A small power connector looks much the same either way up, so its top face needs a visible orientation mark.
- The face is flat, pale grey nylon, 26 wide and 19.5 from mating face to wire face.
- Keep the mark central, within 12 mm across, between two shallow moulded grooves whose inner ends are 6 mm from the middle.
- It must not stand up more than 0.3 mm, because other connectors lie close by.
- It stays on and readable from -20 to 80 °C, the connector's own range, and when wiped with alcohol.
- A technician's fingers rub across it when plugging in.
- 3,000 a year.

A separate mark on one face only is enough to show which way up the connector goes. I use self-adhesive polyester film, since it withstands alcohol and does not tear when rubbed. The film is black, because white would hardly show on the pale grey nylon, with a contrast of only about 1.5 to 1. It is 0.1 mm thick, well under the height limit.

At 8.5 × 5 mm it leaves 1.75 mm to each moulded groove, so the whole of it lies on flat plastic. The corners have a 0.5 mm radius, because a sharp corner is the first to lift under a finger. A steel-rule die cuts the outline in one stroke and can form that radius easily. It needs no other fixing than its adhesive, a permanent acrylic rated for -20 to 80 °C.

CAD program (build123d, mm):

```python
"""Label."""

from build123d import *

LABEL_L = 8.5
LABEL_W = 5
LABEL_T = 0.1  # black polyester film
LABEL_R = 0.5

with BuildPart() as label:
    with BuildSketch():
        RectangleRounded(LABEL_L, LABEL_W, LABEL_R)
    extrude(amount=LABEL_T)

result = label.part
```
